At the top of its lift, a robot's gripper guide rises through an opening into the roof box, where belts and leads run. The opening must be walled off, so that nothing is caught and no belt dust falls on the cartons.
- Opening in the roof's 1.5 mm floor: 160 × 108, corner radius 6.
- The guide and its frame pass with only 5 mm to the opening's edges, so the wall may not stand inside it.
- The lid lies 130 above the floor and must close without pressing on the wall.
- Leads begin 110 to each side of the opening's centre and 100 behind it. Those behind slant forward to one side: 90 to that side of the centre, the nearest is 78 behind it.
- No load except a lead that leans on it.
- No screw may stand in the opening or under the floor.
- 20 a year, with no tool to be paid for.

This is a thin, closed, rectangular tube with a foot. Folded sheet would need a seam and separate corners, and a mould is ruled out, so it is printed in PA12 powder in one piece, standing on its foot.

The inside matches the opening exactly, 160 × 108 with 6 mm corners, so the guide keeps its 5 mm. The wall is 1.5 thick, enough for a leaning lead. It is 129 high, which leaves 1 mm under the lid, less the adhesive under the foot. The foot must be pressed down until the adhesive is no more than 0.5 thick, which leaves about 0.5.

At the bottom a foot, 2 thick, reaches 10 out from the opening all round. It gives about 56 cm² for elastic adhesive, so no screws are needed. At 180 × 128 overall it stays 20 clear of the leads at the sides, and 18 clear of the one that slants past its rear corner. The rounded corners avoid a sharp edge where cables pass.

CAD program (CadQuery, mm):

```python
"""Well liner. Walls the opening off from the belts, up to the lid."""

import cadquery as cq

LID_POST_L = 130
WELL_X, WELL_YS, WELL_T, WELL_FOOT = 80, (112, 220), 1.5, 10  # opening that takes the clamp's guide at the top of the lift

width, length = 2 * WELL_X, WELL_YS[1] - WELL_YS[0]


def block(wall, height):
    return (
        cq.Workplane("XY")
        .rect(width + 2 * wall, length + 2 * wall)
        .extrude(height)
        .edges("|Z")
        .fillet(6 + wall)
    )


liner = (
    block(WELL_FOOT, 2)
    .union(block(WELL_T, LID_POST_L - 1))
    .cut(block(0, LID_POST_L - 1))
)

result = liner
```
